This panel closes the left flank of an outdoor robot (IP54) and gives access to its switchgear. In mm: x from the mid-plane, y rearward from the drive axle, z from the floor.

- M5 screws: into the deck, top z 432, at x 138, y 40 and 240; into the floor, underside z 186, at x 149, y 85 and 240. The deck's own M5 screw, head 9.5, lies at x 138, y 140; the shell must clear it.
- The hood ends at y −20; the tail starts at y 286.4.
- Axle bracket below the floor: y ±58, out to x 178. Tyre: from x 233.
- Door, 3 thick: outer face x 205, y 134 to 268, z 220 to 362. Hinge pins of 3 at x 200, y 139. Foam seal 5 × 5. Lock at y 249, z 304, its cam 13.2 behind the face.
- Forward range sensor, body 18, at x 167, z 320, in a 3 thick insert held by M3 at (x 165, z 218) and (167, 360).
- 50 a year; no tooling money.

With no money for a mould, and with a recess, hinge lugs and a seal rebate facing different ways, the shell is printed in PA12 and painted. Walls are 3 mm, and the side towards the chassis is open for the equipment.

The door sits in a rebate 3.5 mm deep behind it, so the 5 mm foam is squeezed by 30%. Beside the lock, a ramp 2.5 mm high pulls the door in as the cam turns. The hinge hole runs up from the belly, so the lower pin can be pushed in from below.

The recess for the door's hinge knuckle lies outside the foam and is cut 0.2 mm deeper than the frame's back. With the frame alone, water would pass the 0.8 mm gaps beside the knuckle into the shell, and the door would miss IP54. So the two hinge lugs are one block, y 130 to 148, which leaves a wall of 3 mm behind the recess. If the lower lug simply ended at z 210, the hinge hole would break into the shell under it, through a gap up to 4.6 mm high; the block's foot runs down into the sloping skin and encloses the hole. The pins are glued in, which also seals the upper hole where it opens into the shell.

At the front corner a slot is sunk 31 mm. The sensor's insert takes the last 3, which leaves the sensor set back from knocks. Two bosses behind it hold heat-set M3 inserts.

The shell lies on the deck and under the floor, with 6 mm holes for M5 to absorb print tolerance. A notch at y ±59 clears the axle bracket by 1 mm.

The model, in build123d:

```python
"""Left shell."""

import functools
import math
from build123d import *

WALL, SEAM = 3, 0.4
FLOOR_Z, DECK_Z = 186, 432  # underside of the chassis floor, top of the deck
BELLY_Z = FLOOR_Z - WALL
HOOD_END, SHELL_SPLIT = -20, 286
POD_X, POD_FRONT = 205, -92
POD_SIDE = [(POD_FRONT, 190), (-84, BELLY_Z), (236, BELLY_Z), (270, 203), (284, 266), (281, 378), (248, 423), (-66, 423), (POD_FRONT, 383)]  # y, z
POD_SECTION = [(90, 170), (188, 170), (POD_X, 214), (POD_X, 418), (180, 440), (90, 440)]  # x, z
POD_PLAN = [(90, -110), (POD_X, -110), (POD_X, 272), (170, 296), (90, 296)]  # x, y
HULL = [(BELLY_Z - 8, 164, 394, 88), (250, 178, 425, 96), (340, 185, 440, 100), (400, 181, 431, 88), (460, 154, 392, 54)]  # z, half width, rear, corner
SHEER = [(-30, 455), (25, 445), (110, 439), (260, 437), (450, 437)]  # y, z of the rim round the deck
WELL_X, WELL_Y, WELL_R, LEDGE = 146, 392, 45, 16
SLOT = [(124, 202), (194, 202), (199, 218), (199, 375), (135, 375)]  # x, z of the corner slot
SLOT_DEPTH = 28
SLOT_SCREWS, SONAR_FRONT = [(165, 218), (167, 360)], (167, 320)  # x, z
SONAR_D = 18
DOOR_Y, DOOR_Z, DOOR_R, DOOR_KNUCKLE = (134, 268), (220, 362), 8, 5
DOOR_SEAL = (147, 267, 221, 361)
SEAL_W = 5
SEAL_T = 3.5
CAM_DEPTH = 13.2
CAM_RAMP = 2.5
DOOR_PIVOT = (POD_X - DOOR_KNUCKLE, DOOR_Y[0] + DOOR_KNUCKLE)
LOCK_Z = 304
SHELL_TOP_SCREWS = [(138, 40), (138, 240), (86, 384)]  # x, y; the last holds the tail
SHELL_FOOT_SCREWS = [(149, 85), (149, 240), (105, 330)]
DECK_SCREWS = [(138, 140), (16, 367)]
CUT, KEEP = Mode.SUBTRACT, Mode.INTERSECT
X, Y, Z = Vector(1, 0, 0), Vector(0, 1, 0), Vector(0, 0, 1)
CLEAR = {2: 2.4, 3: 3.4, 4: 4.5, 5: 5.5, 6: 6.6, 8: 9, 10: 11, 12: 13}  # ISO 273 medium, but fine for M12


def across(y):
    """The plane at y in which points are x, z."""
    return Plane.XZ.offset(-y)


def facing(at, way, x_dir=None):
    """The place at a point whose z axis looks along way."""
    way = Vector(way).normalized()
    return Plane(at, x_dir or (X if abs(way.X) < 1e-6 else Z.cross(way)), way).location


def whole(half):
    """An outline from its half at +x."""
    return [*half, *((-p[0], *p[1:]) for p in reversed(half))]


def inset(points, by):
    """An anticlockwise outline with each side moved inward."""
    out = []
    for a, b, c in zip([points[-1], *points], points, [*points[1:], points[0]]):
        m, n = (Z.cross(Vector(q) - Vector(p)).normalized() for p, q in ((a, b), (b, c)))
        moved = Vector(b) + (m + n) * (by / (1 + m.dot(n)))
        out.append((moved.X, moved.Y))
    return out


def outline(points, radius=0):
    """A sketch through corners (x, y) or (x, y, radius)."""
    with BuildSketch() as sketch:
        with BuildLine():
            Polyline([p[:2] for p in points], close=True)
        make_face()
        for p in points:
            if r := p[2] if len(p) > 2 else radius:
                fillet(sketch.vertices().sort_by_distance((*p[:2], 0))[0], r)
    return sketch.sketch


def curved(*runs):
    """A sketch whose runs of points are splines, joined by straight lines."""
    with BuildSketch() as sketch:
        with BuildLine():
            for run, following in zip(runs, [*runs[1:], runs[0]]):
                if len(run) > 1:
                    Spline(*run)
                Line(run[-1], following[0])
        make_face()
    return sketch.sketch


def oblong(u0, u1, v0, v1):
    return [(u0, v0), (u1, v0), (u1, v1), (u0, v1)]


def prism(shape, axis, start, end, mode=Mode.ADD, radius=0):
    """An outline (y, z along X; x, z along Y; x, y along Z) extruded from start to end."""
    sketch = outline(shape, radius) if isinstance(shape, list) else shape
    plane = Plane.YZ.offset(start) if axis is X else across(start) if axis is Y else Plane.XY.offset(start)
    extrude(plane * sketch, abs(end - start), dir=axis * math.copysign(1, end - start), mode=mode)


def block(x0, x1, y0, y1, z0, z1, mode=Mode.ADD):
    with Locations(((x0 + x1) / 2, (y0 + y1) / 2, (z0 + z1) / 2)):
        Box(abs(x1 - x0), abs(y1 - y0), abs(z1 - z0), mode=mode)


def bosses(d, points, way, length, mode=Mode.ADD):
    with Locations(*[facing(Vector(p), way) for p in points]):
        Cylinder(d / 2, length, align=(Align.CENTER, Align.CENTER, Align.MIN), mode=mode)


def holes(d, points, way, depth):
    bosses(d, points, way, depth, CUT)


def level(points, z):
    return [(x, y, z) for x, y in points]


def deck_outline(grow=0):
    return whole([(WELL_X + grow, -60), (WELL_X + grow, WELL_Y + grow, WELL_R + grow)])


@functools.cache
def hull_body(wall):
    """The middle body and tail, with the well that the deck lies in."""
    with BuildPart() as hull:
        rows = [(z, x - wall * slope, y - wall * slope, r - wall) for (z, x, y, r), slope in zip(HULL, (1.1, 1.05, 1, 1.05, 1.25))]
        loft([Plane.XY.offset(z) * outline(whole([(x, HOOD_END + SEAM - wall), (x, y, r)])) for z, x, y, r in rows])
        prism(curved([(y, z - wall) for y, z in SHEER], [(450, BELLY_Z + wall)], [(-30, BELLY_Z + wall)]), X, -200, 200, KEEP)
        prism(deck_outline(wall), Z, DECK_Z + WALL - wall, 500, CUT)
    return hull.part


@functools.cache
def pod_body(wall):
    with BuildPart() as pod:
        prism(inset(POD_SIDE, wall), X, 104 - wall, POD_X + 5, radius=7 - wall)
        prism(inset(POD_SECTION, wall), Y, -120, 320, KEEP, radius=9 - wall)
        prism(inset(POD_PLAN, wall), Z, 150, 450, KEEP)
    return pod.part


def shell_screw_holes(top, foot):
    prism(deck_outline(-LEDGE), Z, DECK_Z - 1, DECK_Z + WALL + 1, CUT)
    holes(CLEAR[5] + 0.5, level(top, DECK_Z), Z, WALL)
    holes(CLEAR[5] + 0.5, level(foot, BELLY_Z), Z, WALL)


@functools.cache
def side_shell():
    back = POD_FRONT + SLOT_DEPTH + WALL
    scoop = [(POD_FRONT - 2, 389), (-72, 389), (-69, 414), (POD_FRONT - 2, 414)]
    with BuildPart() as room:
        add([pod_body(WALL), hull_body(WALL)])
        prism(inset(SLOT, -WALL - 1), Y, POD_FRONT, back + WALL, CUT)
        prism(inset(scoop, -WALL), X, 141, POD_X, CUT)
        block(WELL_X + 4, POD_X, HOOD_END - WALL, HOOD_END + SEAM + WALL, 418, 480, CUT)  # a wall behind the hood's corner
    with BuildPart() as shell:
        add([pod_body(0), hull_body(0)])
        add(room.part, mode=CUT)
        block(106, 220, -120, SHELL_SPLIT, 150, 480, KEEP)
        prism([(0, POD_FRONT + 6), (118, POD_FRONT + 6), (118, back + WALL), (140, back + WALL), (140, 300), (0, 300)], Z, 150, 426, CUT)  # open toward the chassis
        block(0, 180, -59, 59, 150, FLOOR_Z + 4, CUT)  # notch for the axle bracket
        prism(SLOT, Y, POD_FRONT, back, CUT, radius=2)
        prism(scoop, X, 144, 198, CUT)
        bosses(10, [(x, back, z) for x, z in SLOT_SCREWS], Y, 9)
        holes(4, [(x, back, z) for x, z in SLOT_SCREWS], Y, 7)
        holes(SONAR_D + 4, [(SONAR_FRONT[0], back, SONAR_FRONT[1])], Y, WALL)
        shell_screw_holes(SHELL_TOP_SCREWS[:2], SHELL_FOOT_SCREWS[:2])
        x, y = DECK_SCREWS[0]
        block(x - 12, x + 6, y - 6, y + 6, DECK_Z - 1, DECK_Z + WALL + 1, CUT)
    return shell.part


def door_outline(front, gap=0):
    back, low, high = DOOR_Y[1] + gap, DOOR_Z[0] - gap, DOOR_Z[1] + gap
    return [(front, low), (back, low, DOOR_R + gap), (back, high, DOOR_R + gap), (front, high)]


(x, y), (low, high), gap, strike = DOOR_PIVOT, DOOR_Z, 2 * SEAM, POD_X - CAM_DEPTH + 0.1
with BuildPart() as shell:
    add(side_shell())
    prism(inset(oblong(*DOOR_Y, *DOOR_Z), -WALL), X, strike + CAM_RAMP, POD_X - 2.5, radius=WALL)  # frame of the rebate
    ramp = [(u, LOCK_Z + v) for v, u in whole([(3, strike), (15, strike + CAM_RAMP)])]
    prism(ramp, Y, DOOR_SEAL[1] - SEAL_W - 1, DOOR_Y[1] + WALL)  # the lock's cam rides up it, and draws the door in
    back = x - DOOR_KNUCKLE - gap - WALL  # of the wall behind the knuckle's recess
    lugs = [(x - 4, low - 26), (POD_X - 2, low - 10), (POD_X - 2, high + 10), (back, high + 10), (back, low - 10)]  # x, z
    prism(lugs, Y, y - 9, y + 9)  # hinge lugs and the wall that joins them; the foot encloses the pin's hole down to the skin
    prism(door_outline(DOOR_Y[0] - gap, gap), X, POD_X - WALL - SEAL_T, POD_X + 1, CUT)
    block(x - DOOR_KNUCKLE - gap, POD_X, DOOR_Y[0] - gap, y + DOOR_KNUCKLE + gap, low - gap, high + gap, CUT)
    prism(inset(oblong(*DOOR_SEAL), SEAL_W + 0.5), X, strike, POD_X, CUT, radius=2)
    holes(3.1, [(x, y, BELLY_Z)], Z, high + 10 - BELLY_Z)

result = shell.part
```
